A hand lever turns a 12 mm shaft through 21.6 degrees, and this crank must turn that into a 10.5 mm vertical lift of a magnet. It drives a 10 mm pin, 32 mm long, in a level slot whose mid-height position is level with the shaft. The crank works in a gap 12 mm wide. A 4 mm cross pin holds it on the shaft and must be driven right through from above.

A spring ball of 4.5 mm diameter presses on one face, 20 mm straight below the shaft, and has to hold either end position with 1.7 N m. The magnet pulls 300 N; when the machine is carried by its lever, the crank pin sees about 410 N. One per machine, 150 a year.

Lift and swing settle the radius: 10.5 / (2 × sin 10.8°) = 28 mm. The arm swings equally above and below level, so the pin moves very little along its slot.

The crank is 10 mm thick, which leaves 1 mm on each side in the gap. The arm is 17 mm wide, with 3.5 mm of steel beside the pin hole. At the hub, 410 N bends it at about 15 MPa. The pin hole is 0.03 mm under size, so the pin is pressed in.

A tail square to the arm carries two detent holes at 20 mm radius, 10.8 degrees to either side. They are 3.8 mm wide, so the ball sits on their rims. The cross-pin hole runs through hub and tail, so the pin can be driven out again. I mill it from C45, whose rims should stand the ball.

The part in OpenSCAD (millimetres):

```openscad
// Lift crank.

$fn = 96;

LEAD_IN = 0.4;
SHAFT_D = 12;
ROCKER_T = 10;
ROCKER_R = 10.5;
ROCKER_PIN = 4;
CRANK_R = 28;
CRANK_PIN = 10;
MAGNET_LIFT = 10.5;
DETENT_R = 20;
DETENT_HOLE = [3.8, 1.5];
TAIL = [14, 23];
LEAN = asin(MAGNET_LIFT / 2 / CRANK_R);
CRANK_PIN_HOLE = CRANK_PIN - 0.03;
ARM_W = 17;
FILLET = 3;
eps = 0.01;

// A round-ended outline between two centres.
module slot(a, b, width) {
    hull()
        for (p = [a, b])
            translate(p) circle(d = width);
}

// A hole down from the origin, with an optional chamfer at its mouth.
module drill(d, depth, mouth = 0) {
    translate([0, 0, -depth]) cylinder(d = d, h = depth + eps);
    if (mouth > 0)
        translate([0, 0, -mouth])
            cylinder(r1 = d / 2, r2 = d / 2 + mouth + eps, h = mouth + eps);
}

module tail() {
    half = TAIL[0] / 2;
    hull() {
        translate([-half, -FILLET]) square([TAIL[0], FILLET]);
        for (x = [-1, 1])
            translate([x * (half - FILLET), FILLET - TAIL[1]]) circle(r = FILLET);
    }
}

// A hub for the lever shaft with an arm (the child outline), and a tail that has
// a detent hole for each of the lever's positions in one side
module rocker(side) {
    difference() {
        translate([0, 0, -ROCKER_T / 2])
            linear_extrude(height = ROCKER_T)
                offset(r = -FILLET) offset(delta = FILLET)
                    union() {
                        circle(r = ROCKER_R);
                        children();
                        tail();
                    }
        translate([0, 0, ROCKER_T / 2])
            drill(SHAFT_D, ROCKER_T + eps, LEAD_IN);
        for (a = [-LEAN, LEAN])
            translate([DETENT_R * cos(a - 90), DETENT_R * sin(a - 90), side * ROCKER_T / 2])
                rotate([side > 0 ? 0 : 180, 0, 0])
                    drill(DETENT_HOLE[0], DETENT_HOLE[1]);
    }
}

difference() {
    rocker(-1) slot([0, 0], [-CRANK_R, 0], ARM_W);
    translate([-CRANK_R, 0, ROCKER_T / 2])
        drill(CRANK_PIN_HOLE, ROCKER_T + eps, LEAD_IN);
    translate([0, ROCKER_R, 0])
        rotate([-90, 0, 0])
            drill(ROCKER_PIN, ROCKER_R + TAIL[1] + eps);
}
```
